A small tracked robot is carried by grips on its deck, and one grip must lift the whole loaded machine, 130 N upwards, in one gloved hand that needs 20 mm under it; 25 mm lashing straps also pass beneath. The deck is 2 mm steel sheet with two 4.5 mm holes at 125 mm centres, reached from below, and the grip may rise no more than 45 mm above the deck's top face. It lives outdoors in wet and grit, and 600 are needed a year.

The grip is one bent bar, so nothing can work loose between its feet. The bar is 6063 aluminium, aged to T6 only after bending, 7 mm thick and 10 mm wide with 3.4 mm corner radii, which suits a hand, and it is painted against the wet.

Its centre line rises 26.5 mm. That leaves 23 mm for fingers and straps, and the top stands 30 mm above the deck. With 130 N in the middle of a 125 mm span, the moment is at most 4.1 N m; on a section modulus of about 59 mm³ that is about 70 MPa, well below yield.

Each foot is tapped M4 from its end, with 1.5 mm of wall left at the thinnest place. A 10 mm screw enters 8 mm through the sheet, and the thread is 9.5 mm deep. The drilling ends 12 mm up, inside the 13.5 mm of straight leg below the bend.

CAD program (build123d, mm):

```python
"""Top handle."""

from build123d import *

TAP_DRILL = {3: 2.5, 4: 3.3, 5: 4.2}
BAR_T, BAR_W, BAR_R, HANDLE_BEND = 7, 10, 3.4, 13
TOP_SPAN = 125
TOP_RISE = 26.5
HANDLE_THREAD, HANDLE_DRILL = 9.5, 11  # M4 in each foot
DOWN = (Align.CENTER, Align.CENTER, Align.MAX)


def tapped_hole(size, thread, drill):
    """A blind tapped hole down from z = 0, with the drill's point."""
    core = TAP_DRILL[size] / 2
    with BuildPart() as hole:
        Cylinder(size / 2, thread, align=DOWN)
        Cylinder(core, drill, align=DOWN)
        with Locations((0, 0, -drill)):
            Cone(0, core, 0.6 * core, align=DOWN)
    return hole.part


span = TOP_SPAN
rise = TOP_RISE

with BuildPart() as handle:
    with BuildLine(Plane.XZ):
        FilletPolyline((-span / 2, 0), (-span / 2, rise), (span / 2, rise), (span / 2, 0), radius=HANDLE_BEND)
    with BuildSketch():
        with Locations((-span / 2, 0)):
            RectangleRounded(BAR_T, BAR_W, BAR_R)
    sweep()
    with Locations(*[Plane((way * span / 2, 0, 0), z_dir=(0, 0, -1)) for way in (-1, 1)]):
        add(tapped_hole(4, HANDLE_THREAD, HANDLE_DRILL), mode=Mode.SUBTRACT)

result = handle.part
```
